Job: tie the vertical water pipe of a pressure-washing drone to two welded struts, just above the hose coupler. One goes in each aircraft, 150 a year.

Datum: the pipe's axis, and the coupler's upper face as height 0.

- Pipe: 17 mm outside, threaded here up to height 50. A nut, 21 mm across flats and 5 mm high, comes down on this part and clamps it against the coupler, 22 mm across flats.
- Struts: 22 mm aluminium tube, rising outward at 40 degrees, at 69.6 degrees left and right of straight ahead. Their ends are cut to vertical planes 15 mm from the pipe's axis, and their axes meet those planes at height 19.6.
- Loads: 240 N along each strut.
- Spray, rain and cleaner; painted together with the struts after welding.

Two flat, vertical weld faces and one bore make this a small milled block. It is 6061-T6, which welds to the strut tubes. A round collar would need saddle cuts on the struts; a wedge lets them keep plain mitres.

The slanting sides stand square to the struts, 15 mm from the axis. Each cut tube leaves a print 28.7 mm high, from height 5.2 to 34, so the block is 36 mm high. The nut then ends at 41, within the thread. Front to back the wedge measures 30 mm, which leaves just under 2 mm of flat face beside the tube for the weld at the narrow end.

The bore is 17.5 mm, so the pipe slides through after welding and coating, and nut and coupler do the holding. At least 6 mm of metal stands behind each weld. At the back, where no strut pulls, 2.75 mm remains.

The part in CadQuery (millimetres):

```python
"""Brace collar.

The origin is on the pipe's axis at half the block's height, 18 mm above the coupler's upper face; x points straight ahead and z up.
"""

import math
import cadquery as cq

STRUT_END = (63, 110)
RISER_X = 22
COLLAR_H = 36
COLLAR_FACE = 15
COLLAR_L = 30
COLLAR_BORE = 17.5
BRACE_ANGLE = math.degrees(math.atan2(STRUT_END[1], STRUT_END[0] - RISER_X))


def both_sides(half):
    """The corners of a shape that is symmetric about x, from those on one side."""
    return half + [(x, -y) for x, y in reversed(half)]


def collar_outline():
    """A wedge whose two slanting sides face the struts."""
    nx, ny = math.cos(math.radians(BRACE_ANGLE)), math.sin(math.radians(BRACE_ANGLE))
    return both_sides([(x, (COLLAR_FACE - nx * x) / ny) for x in (COLLAR_L - 11.5, -11.5)])


def make_brace_collar():
    return (
        cq.Workplane("XY")
        .polyline(collar_outline())
        .close()
        .extrude(COLLAR_H / 2, both=True)
        .edges("|Z")
        .fillet(2)
        .faces(">Z")
        .workplane(origin=(0, 0, 0))
        .hole(COLLAR_BORE)
    )


result = make_brace_collar()
```
